This block carries a crash from a robot's turning column into a curved guide on its base. It slides 28° each way about the column's axis.

Distances run from that axis, the block's middle line and the bed:

1. Guide window: radius 255 to 305 mm. Below its 14.5 mm lips, grooves 10.5 mm high widen the room to radius 241 and 315 mm.
2. At each end of travel a flat face meets the block 45 mm from its middle line, at 277 mm out, closing in by 12° outwards.
3. Two rubber pads on steel backs, 50 mm wide and 48 mm high, face away from each other. Their backs are centred 279.4 mm out, 22.6 mm either side of the line and 58 mm up, each parallel to the end face on the opposite side. Each back has two 5.5 mm holes, 32 mm apart.
4. Blow: 45 kN on either pad.
5. Oil mist; 400 a year.

The force comes in at a pad, 58 mm up, and leaves at the opposite end, low in the window. Because each pad's seat is parallel to that end, the blow passes straight through and does not wedge the block sideways.

A wedge 80 mm high is sawn from 80 × 70 mm bright C45 bar, with its 12° ends cut by the saw. Milling narrows it above a 10 mm foot to a neck from 255.5 to 302 mm. The foot stays under the lips and resists tipping, and the neck's corners reach 304.6 mm radius, just inside the window.

Two more rebates, 48 mm deep from the top, form the pad seats and leave a tower between them. It is about 45 mm thick on average and 46.5 mm wide. Bending at its foot is 45 kN × 26 mm over 15,700 mm³, about 75 MPa, which C45 takes easily. Each seat has two M5 threads, 14 mm deep.

CAD program (FreeCAD, mm):

```python
"""Stop slider."""

import math
import FreeCAD as App
import Part
from FreeCAD import Vector

PITCH = {3: 0.5, 4: 0.7, 5: 0.8, 6: 1, 8: 1.25, 10: 1.5, 12: 1.75, 16: 2, 20: 2.5}

LEDGE_Z = 210
SLIDER_TRAVEL = 28
SLIDER_BAR, SLIDER_R, SLIDER_WAIST, SLIDER_FOOT = (70, 90, 80), 277, (255.5, 302), 10  # the waist runs in the guide's window, the foot under its lips
SLIDER_PAD, SLIDER_LEAN = 60, 12  # each end of the slider is parallel to the seat of the pad opposite, so the blow goes straight through
SLIDER_PAD_MITRE = SLIDER_TRAVEL - 1 - SLIDER_LEAN
GUIDE_SEAT = LEDGE_Z - 2
DOG_HALF = 13
STOP_BLOCK, BUFFER, BUFFER_SCREWS = (50, 48, 8), 20, ((-16, 0), (16, 0))
LOWER_BUFFER = (278, 266)


def tap_drill_depth(d, depth):
    return depth + 3 * PITCH[d]


def tapped_hole(d, depth, point, direction):
    thread = Part.makeCylinder(d / 2, depth, point, direction)
    drill = Part.makeCylinder((d - PITCH[d]) / 2, tap_drill_depth(d, depth), point, direction)
    return thread.fuse(drill)


SLIDER_FACE = (LOWER_BUFFER[0] * math.sin(math.radians(SLIDER_PAD_MITRE)) - DOG_HALF - STOP_BLOCK[2] - BUFFER) / math.cos(math.radians(SLIDER_PAD_MITRE))


def slider_end(x, side):
    return Vector(x, side * (SLIDER_BAR[1] / 2 - (x - SLIDER_R) * math.tan(math.radians(SLIDER_LEAN))), 0)


def stop_slider_blank():
    back, front = SLIDER_R - SLIDER_BAR[0] / 2, SLIDER_R + SLIDER_BAR[0] / 2
    points = [slider_end(back, -1), slider_end(front, -1), slider_end(front, 1), slider_end(back, 1)]
    outline = Part.makePolygon(points + points[:1])
    return Part.Face(outline).extrude(Vector(0, 0, SLIDER_BAR[2]))


blank = stop_slider_blank()

# the waist, above the foot
for x in (SLIDER_WAIST[0] - 20, SLIDER_WAIST[1]):
    blank = blank.cut(Part.makeBox(20, 120, 76, Vector(x, -60, SLIDER_FOOT)))

# the leaning pad seats and their screw holes, drawn square and then turned about the origin
piece = blank
for way in (-1, 1):
    level = way * (SLIDER_FACE - SLIDER_PAD - STOP_BLOCK[2])
    rebate = Part.makeBox(84, 40, STOP_BLOCK[1] + 1,
                          Vector(LOWER_BUFFER[0] - 42, min(level, level + way * 40), SLIDER_BAR[2] - STOP_BLOCK[1]))
    taps = [tapped_hole(5, 14, Vector(LOWER_BUFFER[0] + u, level, LOWER_BUFFER[1] - GUIDE_SEAT + v), Vector(0, -way, 0))
            for u, v in BUFFER_SCREWS]
    for tool in [rebate] + taps:
        tool.rotate(Vector(0, 0, 0), Vector(0, 0, 1), way * SLIDER_LEAN)
        piece = piece.cut(tool)

result = piece.removeSplitter()
Part.show(result)
```
